Please design the leg of a lifting drone's landing gear. It leans outward 20 degrees; four share the load.

From its upper end: a socket bored 35.2 mm holds the first 44 mm, with an M4 cross bolt at 18 mm. Battery supports sit at 86.5 and 266.5 mm, each located by an M4 screw on the inboard side. A cross bar that ties the legs is clamped on at 355.4 mm, also with an M4 cross bolt. The skid fitting, bored 35.3 mm, takes the last 37 mm, with an M4 cross bolt at 831 mm; the leg ends at 852 mm. The cross bolts run fore and aft.

A 1 m/s landing puts 1.9 kN upward on the skid's axis, at 873 mm. Some spring is welcome. 400 a year, outdoors.

Splay turns the landing load into bending. Across the leg it is 1.9 kN × sin 20° = 0.65 kN, and 518 mm of lever to the cross bar makes about 340 N m.

A 35 mm tube with a 1.2 mm wall has a section modulus of 1,040 mm³, so it sees some 330 MPa. That needs 7075-T6; a softer alloy would stay bent. The slender tube also gives about 12 mm at the skid, which softens the landing.

It is sawn to 852 mm, cross-drilled in a jig and anodised. The 4.2 mm cross-bolt holes run fore and aft, on the neutral line of that bending. The two locating holes go through one wall only. The lower one lies on the stretched side and sees up to about 260 MPa on the net section, so a drop test should watch its edge.

The part in build123d (millimetres):

```python
"""Leg."""

import math
from collections import namedtuple
from build123d import *

Bore = namedtuple("Bore", "at along d depth kind through")
PITCH = {3: 0.5, 4: 0.7, 5: 0.8, 6: 1.0, 8: 1.25, 10: 1.5, 14: 1.0}  # M14 is a fine thread
DOWN = (0, 0, -1)
OUT = (1, 0, 0)
RIGHT = (0, -1, 0)
BOTH = (1, -1)


def drilled(at, along, d, depth, through=True):
    return Bore(at, along, d, depth, "drill", through)


ARM_Z = 905
SPLAY = 20
DECK_T, DECK_GAP = 3, 68
DECK_OUT = DECK_GAP / 2 + DECK_T
LEG_D, LEG_WALL = 35, 1.2
LEG_TOP = ARM_Z - DECK_OUT
SIN, COS = math.sin(math.radians(SPLAY)), math.cos(math.radians(SPLAY))
SLEEVE_D = 50
SKID_Z = SLEEVE_D / 2
LEG_REACH = (LEG_TOP - SKID_Z) / COS
SOCKET_FLOOR = 24
SOCKET_BOLT = -42
TEE_FLOOR = 21
TEE_BOLT = 42
LEG_L = round(LEG_REACH - SOCKET_FLOOR - TEE_FLOOR)
TRAY_Z = 510
TRAY_T = 2
BAR = 15
BAR_Z = TRAY_Z - TRAY_T - BAR / 2
CLAMP_REACH = 32
CLAMP_S = (LEG_TOP - BAR_Z - CLAMP_REACH * SIN) / COS
CAGE_S = 200.5
CAGE_SADDLE_Z = 90
LEG_HOLES = [drilled((0, LEG_D / 2, z + SOCKET_FLOOR), RIGHT, 4.2, LEG_D) for z in (SOCKET_BOLT, -CLAMP_S, TEE_BOLT - LEG_REACH)]
LEG_HOLES += [drilled((-LEG_D / 2, 0, s * CAGE_SADDLE_Z - CAGE_S + SOCKET_FLOOR), OUT, 4.2, 4) for s in BOTH]


def rod(at, along, d, length, mode=Mode.ADD):
    with Locations(Plane(at, z_dir=along)):
        Cylinder(d / 2, length, align=(Align.CENTER, Align.CENTER, Align.MIN), mode=mode)


def cut_holes(bores):
    """Threads stand at their major diameter; a blind one has its tapping hole three pitches deeper."""
    for b in bores:
        rod(b.at, b.along, b.d, b.depth, Mode.SUBTRACT)
        if b.kind == "tap" and not b.through:
            rod(b.at, b.along, b.d - PITCH[b.d], b.depth + 3 * PITCH[b.d], Mode.SUBTRACT)
        if b.kind == "ream" and not b.through:
            pilot, deep = round(b.d - 0.2, 1), b.depth + 1.5
            rod(b.at, b.along, pilot, deep, Mode.SUBTRACT)
            with Locations(Plane(b.at, z_dir=b.along).offset(deep)):
                Cone(pilot / 2, 0, 0.3 * pilot, align=(Align.CENTER, Align.CENTER, Align.MIN), mode=Mode.SUBTRACT)


with BuildPart() as leg:
    rod((0, 0, 0), DOWN, LEG_D, LEG_L)
    rod((0, 0, 0), DOWN, LEG_D - 2 * LEG_WALL, LEG_L, Mode.SUBTRACT)
    cut_holes(LEG_HOLES)

result = leg.part
```
